The underside of a couch robot's cast forearm has a service opening to three motors and their plugs, and it needs a removable cover that lies within 2 mm of the skin around it. The flat seat is sunk 5 mm on the middle line and a little over 2 mm at the sides, where the skin rises, in a recess shaped like a belt round two arcs of 123.5 and 113.5 mm radius with centres 135 mm apart, and the opening inside follows the same centres at 100 and 90 mm; eight M5 threads lie on 111 mm radius about the first centre at 90, 150, 210 and 270°, and on 101 mm about the second at −90, −30, 30 and 90°, with 0° pointing from first to second. It carries no load beyond a knock, is wiped with disinfectant, and 20 are needed a year.

A flat seat needs only a flat plate, so I laser-cut it from 5052-H32 sheet, which resists wiping and takes white paint. At 20 a year no tool is justified.

The outline follows the recess at 122 and 112 mm radius. That leaves 1.5 mm all round, since the recess is left as cast. The plate is 369 mm long and 244 mm wide, and overlaps the opening's rim by 22 mm.

It is 4 mm thick, so its face lies 1 mm below the skin on the middle line and stands less than 2 mm proud at the sides. That also gives the countersinks for the M5 screws, 11.4 mm across and 3 mm deep, a full seat, and the heads end flush. The eight holes run along the middle of the rim. The outer edge is chamfered 0.5 mm, because hands lift the cover off.

The part in CadQuery (millimetres):

```python
"""Forearm hatch, drawn outer face up: z = 0 lies on the seat. The first centre is at x = -45, the second at x = 90."""

import math
import cadquery as cq

BREAK = 0.5  # chamfer on turned edges, and on cut ones that a hand meets
CLEARANCE = {3: 3.4, 4: 4.5, 5: 5.5, 6: 6.6, 8: 9, 10: 11, 12: 13.5, 16: 17.5, 20: 22}


def polar(radius, angle):
    return radius * math.cos(math.radians(angle)), radius * math.sin(math.radians(angle))


def hull(circles):
    """A belt's outline round two circles (x, y, radius) on the x axis, listed from left to right."""
    (x0, _, r0), (x1, _, r1) = circles
    angle = math.degrees(math.acos((r0 - r1) / (x1 - x0)))
    (dx0, dy0), (dx1, dy1) = polar(r0, angle), polar(r1, angle)
    return (
        cq.Workplane("XY")
        .moveTo(x0 + dx0, -dy0)
        .lineTo(x1 + dx1, -dy1)
        .threePointArc((x1 + r1, 0), (x1 + dx1, dy1))
        .lineTo(x0 + dx0, dy0)
        .threePointArc((x0 - r0, 0), (x0 + dx0, -dy0))
        .close()
    )


HATCH_T = 4
HATCH_RIM = 22
HATCH = [(-45, 0, 122), (90, 0, 112)]
HATCH_POINTS = [(x + polar(r - HATCH_RIM / 2, a)[0], polar(r - HATCH_RIM / 2, a)[1]) for (x, _, r), angles in zip(HATCH, ((90, 150, 210, 270), (-90, -30, 30, 90))) for a in angles]
HATCH_SCREW = 5

cover = (
    hull(HATCH)
    .extrude(HATCH_T)
    .faces(">Z").edges().chamfer(BREAK)
    .faces(">Z").workplane(origin=(0, 0, HATCH_T))
    .pushPoints(HATCH_POINTS)
    .cskHole(CLEARANCE[HATCH_SCREW], round(2.24 * HATCH_SCREW + 0.2, 1), 90)
)

result = cover
```
